Between the waist and each leg of a powered walking frame, this piece joins two free pivots: a level fore-and-aft pin, 10 mm in diameter, on which the leg swings sideways, and an upright 15 mm pin above it, on which the leg turns. Measured from the level pin, the leg's lug is 32 mm wide over its bush flanges, its square inner corner lies 12 mm across and 15 mm up and must be stopped at 11° inward, the leg's flat top lies 16 mm down and must be stopped at 30° outward, the waist's bush flange rests 44 mm up, and the upright pin is held from below by an M6 screw. A 5 mm stop dowel must stand 4 mm above the top, 16 mm from the upright axis and 15° off the inward direction, on opposite sides for left and right; the piece carries 58 N m about the leg's sideways axis, and ten are needed a year, all alike.

The piece is a 40 × 48 mm block of 6061-T6 with a slot milled up from below. The slot is 32.4 mm wide, for 0.2 mm of play at each flange, and leaves two 7.8 mm cheeks that are reamed in line for the pin.

Its own edges are the stops. The slot's roof is 17 mm above the pin, where the lug's corner arrives at 11°. The cheeks' lower corners have a 12 mm radius centred 8 mm from the pin, so they touch the leg's top at 30°.

Above the slot, 27 mm stays solid. The upright pin sits 14 mm deep in it, and 13 mm remains for the countersunk M6 screw. If the seat alone takes 58 N m, edge pressure is about 6 × 58,000 / (15 × 13²) = 137 MPa, under half the alloy's yield.

Two dowel holes, 12 mm deep, mirror each other. Filling one or the other makes the fork left or right.

CAD program (build123d, mm):

```python
"""Hip fork."""

import functools
import math
from typing import NamedTuple
from build123d import *

PITCH = {2: 0.4, 3: 0.5, 4: 0.7, 5: 0.8, 6: 1}
CLEAR = {3: 3.4, 4: 4.5, 5: 5.5, 6: 6.6}
SUNK_HEAD = 2.24  # ISO 10642 head, in diameters
DRILL_POINT = 140
LEAD_IN = 0.5
DOWEL_SLIP = 0.03  # the hole's excess over the ISO 8734 stop dowel, which is set in it with retaining compound
LUG_R = 12
FORK_W, FORK_GAP, FORK_T = 48, 32.4, 40  # the gap leaves 0.2 to each bush's flange
FORK_LEAD_IN = 1
FORK_BRIDGE, FORK_TOP = 17, 44  # from the abduction pin
PIN_D = 10
SWIVEL_D = 15
SWIVEL_SEAT = 14
SWIVEL_STOP_R = 16
STOP_PIN = (5, 12)  # its diameter, and its depth in the fork
TOE_IN = 15
OUT = (1, 0, 0)
REAR = (0, 1, 0)
UP = (0, 0, 1)
DOWN = (0, 0, -1)


class Holes(NamedTuple):
    """Holes of one kind (drill, tap, ream, bore, recess, or a bore's second lead-in), made from the side `way`. mouth: diameter of the countersink or lead-in."""
    kind: str
    way: tuple
    at: list
    d: float
    depth: float
    through: bool = False
    mouth: float = 0


def clearance(way, at, size, depth, sunk=False):
    return Holes("drill", way, at, CLEAR[size], depth, True, SUNK_HEAD * size * sunk)


def drilled_size(holes):
    """Diameter and full depth of the drill that comes before a tap or a reamer."""
    if holes.kind == "tap":
        return holes.d - PITCH[holes.d], holes.depth + 2 * PITCH[holes.d]
    return (round(holes.d - 0.2, 1), holes.depth + 0.7) if holes.kind == "ream" else (holes.d, holes.depth)


def cut_holes(*groups):
    for holes in groups:
        r, depth = holes.d / 2, holes.depth
        section = [(0, 0), *([(holes.mouth / 2, 0), (r, r - holes.mouth / 2)] if holes.mouth else [(r, 0)]), (r, -depth)]
        if not holes.through and holes.kind in ("tap", "ream"):
            core, deep = drilled_size(holes)
            section += [(core / 2, -depth), (core / 2, -deep), (0, -deep - core / 2 / math.tan(math.radians(DRILL_POINT / 2)))]
        else:
            section += [(0, -depth)]
        add([Plane(at, z_dir=holes.way) * turned(tuple(section)) for at in holes.at], mode=Mode.SUBTRACT)


@functools.cache
def turned(section):
    """A section of (radius, height) points, revolved about z."""
    with BuildPart(mode=Mode.PRIVATE) as piece:
        with BuildSketch(Plane.XZ):
            Polygon(*section, align=None)
        revolve(axis=Axis.Z)
    return piece.part


def outline(*corners):
    """A sketch through (u, v) corners; a third number rounds that corner."""
    with BuildSketch(mode=Mode.PRIVATE) as sketch:
        Polygon(*[corner[:2] for corner in corners], align=None)
        for u, v, radius in (corner for corner in corners if len(corner) == 3):
            fillet(sketch.vertices().sort_by_distance((u, v, 0))[0], radius)
    return sketch.sketch


def oblong(u0, u1, v0, v1, radius=0):
    return outline(*[(u, v, radius) if radius else (u, v) for u, v in ((u0, v0), (u1, v0), (u1, v1), (u0, v1))])


def along_x(sketch, x0, x1, mode=Mode.ADD):
    """Extrudes a sketch of (y, z)."""
    extrude(Plane.YZ.offset(x0) * sketch, amount=x1 - x0, dir=OUT, mode=mode)


def along_y(sketch, y0, y1, mode=Mode.ADD):
    """Extrudes a sketch of (x, z)."""
    extrude(Plane.XZ.offset(-y0) * sketch, amount=y1 - y0, dir=REAR, mode=mode)


def along_z(sketch, z0, z1, mode=Mode.ADD):
    """Extrudes a sketch of (x, y)."""
    extrude(Plane.XY.offset(z0) * sketch, amount=z1 - z0, dir=UP, mode=mode)


def polar(radius, degrees):
    return Vector(radius * math.cos(math.radians(degrees)), radius * math.sin(math.radians(degrees)))


def pin_holes(x, z):
    return Holes("ream", REAR, [(x, FORK_W / 2, z)], PIN_D, FORK_W, True, PIN_D + 2 * LEAD_IN)


def fork_slot():
    return oblong(-2 * FORK_T, FORK_T, -FORK_GAP / 2, FORK_GAP / 2)


def fork_mouth(z):
    """The lead-in between the cheeks, whose ends lie at z."""
    half = FORK_GAP / 2
    return outline((-half - FORK_LEAD_IN, z), (half + FORK_LEAD_IN, z), (half, z + FORK_LEAD_IN), (-half, z + FORK_LEAD_IN))


SWIVEL_STOP = polar(SWIVEL_STOP_R, 180 - TOE_IN)
HIP_FORK_HOLES = [
    pin_holes(0, 0),
    Holes("bore", UP, [(0, 0, FORK_TOP)], SWIVEL_D, SWIVEL_SEAT, False, SWIVEL_D + 2 * LEAD_IN),
    Holes("ream", UP, [(SWIVEL_STOP.X, side * SWIVEL_STOP.Y, FORK_TOP) for side in (-1, 1)], STOP_PIN[0] + DOWEL_SLIP, STOP_PIN[1], False, STOP_PIN[0] + 0.6),
    clearance(DOWN, [(0, 0, FORK_BRIDGE)], 6, FORK_TOP - FORK_BRIDGE - SWIVEL_SEAT, sunk=True),
]


def hip_fork_profile():
    """Its round outer corner ends abduction on the leg's flat top."""
    half = FORK_T / 2
    return outline((-half, -LUG_R, LUG_R), (half, -LUG_R, LUG_R), (half, FORK_TOP), (-half, FORK_TOP))


with BuildPart() as fork:
    along_y(hip_fork_profile(), -FORK_W / 2, FORK_W / 2)
    along_z(fork_slot(), -LUG_R, FORK_BRIDGE, Mode.SUBTRACT)
    along_x(fork_mouth(-LUG_R), -FORK_T, FORK_T, Mode.SUBTRACT)
    cut_holes(*HIP_FORK_HOLES)

result = fork.part
```
